Chips and oil fly from the work toward a cross slide, and we want a fixed splash sheet in front of it. One is needed at each of four stations, 25 machines a year.

The sheet hangs from a support plate by two M5 screws, 94 mm each side of the centre line, with 10 mm spacers between. Measure down from the plate's underside, and back from the line through the two screws.

- A vertical slide, 166 mm wide, passes down in front, as far back as 1 mm short of the screw line and as low as 39 mm. Its rails and guide blocks reach farther back, over the sheet, and end 8 mm down.
- Behind, the cross slide's plastic guides stand 20.5 mm back and move sideways; the column's front is 23 mm back.
- Cover at least 110 mm down and 190 mm across. The hood above is 232 mm wide.
- Two plastic strips, 12 mm wide, go on the front near the side edges, centred 95 mm out. Each has two M3 screws, at 41 and 71 mm down.

The sheet has to hang between a slide in front and moving guides behind, with about 20 mm to share. I put its rear face 17 mm behind the screw line, which leaves 3.5 mm to the guides.

One sheet of 2 mm DC01 does the job with a single bend. The upright part is 202 mm wide and reaches 119 mm down. At the top it folds forward into a 27 mm lip that meets the spacers. The vertical slide would strike that lip, so a notch 168 mm wide is cut out of it: 1 mm clear at each side and 4 mm clear behind. What remains at the ends is two tabs, 17 mm wide, with the 5.5 mm screw holes. The strip of lip behind the notch keeps the upper edge stiff.

Four 3.4 mm holes let the strips be screwed on from behind, so no heads face the chips. The sheet is powder-coated.

The part in build123d (millimetres):

```python
"""Apron. x runs back and z up: the line through the two M5 screws lies at x = 507, and the support plate's underside at z = 861."""

import math
from itertools import product as combinations
from build123d import *

CUT = Mode.SUBTRACT
UP = (0, 0, 1)
PLUS_X = (1, 0, 0)
PLUS_Y = (0, 1, 0)


def grid(xs, ys, zs):
    """Every point with one of these x, y and z."""
    return list(combinations(*[v if isinstance(v, (tuple, list)) else (v,) for v in (xs, ys, zs)]))


def both(*values):
    return [sign * v for v in values for sign in (-1, 1)]


def level(points, z):
    return [(x, y, z) for x, y, _ in points]


def seen(points, source, target=Location()):
    """Points of the frame source, in the coordinates of the frame target."""
    return [tuple(round(v, 4) for v in (target.inverse() * source * Pos(p)).position) for p in points]


CLEAR = {3: 3.4, 4: 4.5, 5: 5.5, 6: 6.6, 8: 9, 10: 11, 12: 13.5}
SHEET, SHEET_R = 2, 2
COLUMN_LEDGE = (782, 861)
CARRIER_X = (497, 786)
CARRIER_Y = (84, 110, 124)
HOOD_FRONT = 482
HOOD_RIM = 867
HOOD_SCREWS = grid(507, both(94), HOOD_RIM)
APRON_X, APRON_HALF, APRON_FOOT = 524, 101, 742
APRON_SPACER, APRON_NOTCH = 10, 510  # the Z slide passes over it and through its notch
APRON_TOP = COLUMN_LEDGE[1] - APRON_SPACER
APRON_GUIDE = (8, 12)
APRON_GUIDES = [Pos(0, y, 0) for y in both(APRON_HALF - APRON_GUIDE[1] / 2)]
APRON_GUIDE_SCREWS = grid(APRON_X, 0, (790, 820))  # from behind
HANG = (Align.CENTER, Align.CENTER, Align.MAX)


def outline(points, radius=0, corners=None):
    """A polygon, with all its corners rounded, or those of the given numbers."""
    with BuildSketch() as sketch:
        Polygon(*points, align=None)
        if radius:
            spots = [Vector(points[k]) for k in corners or range(len(points))]
            fillet([v for v in sketch.vertices() if any((Vector(v) - p).length < 1e-6 for p in spots)], radius)
    return sketch.sketch


def oblong(x, y, radius=0):
    return outline([(x[0], y[0]), (x[1], y[0]), (x[1], y[1]), (x[0], y[1])], radius)


def slab(sketch, axis, a, b, mode=Mode.ADD):
    """Extrudes a sketch along an axis from a to b; it is drawn in the two other axes, in their order."""
    plane, way = {"X": (Plane.YZ.offset(a), PLUS_X), "Y": (Plane.XZ.offset(-a), PLUS_Y), "Z": (Plane.XY.offset(a), UP)}[axis]
    extrude(plane * sketch, amount=abs(b - a), dir=Vector(way) * math.copysign(1, b - a), mode=mode)


def at(points, way):
    return Locations(*[Plane(p, z_dir=way) for p in points])


def drill(points, way, d, depth, rise=0):
    """Holes from points on a face that looks along way; rise clears what stands over them."""
    with at(points, way), Locations((0, 0, rise)):
        Cylinder(d / 2, depth + rise, align=HANG, mode=CUT)


def folded(points, t, r):
    """The section of a bent sheet: one face follows the points, and the metal lies to their left."""
    outer = [Vector(p) for p in points]
    ways = [(b - a).normalized() for a, b in zip(outer, outer[1:])]
    lefts = [Vector(-w.Y, w.X) for w in (ways[0], *ways, ways[-1])]
    inner = [p + (m + n) * (t / (1 + m.dot(n))) for p, m, n in zip(outer, lefts, lefts[1:])]
    with BuildSketch() as sketch:
        Polygon(*outer, *reversed(inner), align=None)
        for k in range(1, len(outer) - 1):
            left = ways[k - 1].cross(ways[k]).Z > 0
            for spot, radius in sorted([(outer[k], r + t * left), (inner[k], r + t * (not left))], key=lambda c: c[1]):
                fillet(sketch.vertices().sort_by_distance(spot)[0], radius)
    return sketch.sketch


with BuildPart() as apron:
    slab(folded([(APRON_X, APRON_FOOT), (APRON_X, APRON_TOP), (CARRIER_X[0], APRON_TOP)], SHEET, SHEET_R), "Y", -APRON_HALF, APRON_HALF)
    slab(oblong((HOOD_FRONT, APRON_NOTCH), both(CARRIER_Y[0]), 3), "Z", APRON_TOP - SHEET, APRON_TOP, CUT)
    drill(level(HOOD_SCREWS, APRON_TOP), UP, CLEAR[5], SHEET)
    for place in APRON_GUIDES:
        drill(seen(APRON_GUIDE_SCREWS, place), PLUS_X, CLEAR[3], SHEET)

result = apron.part
```
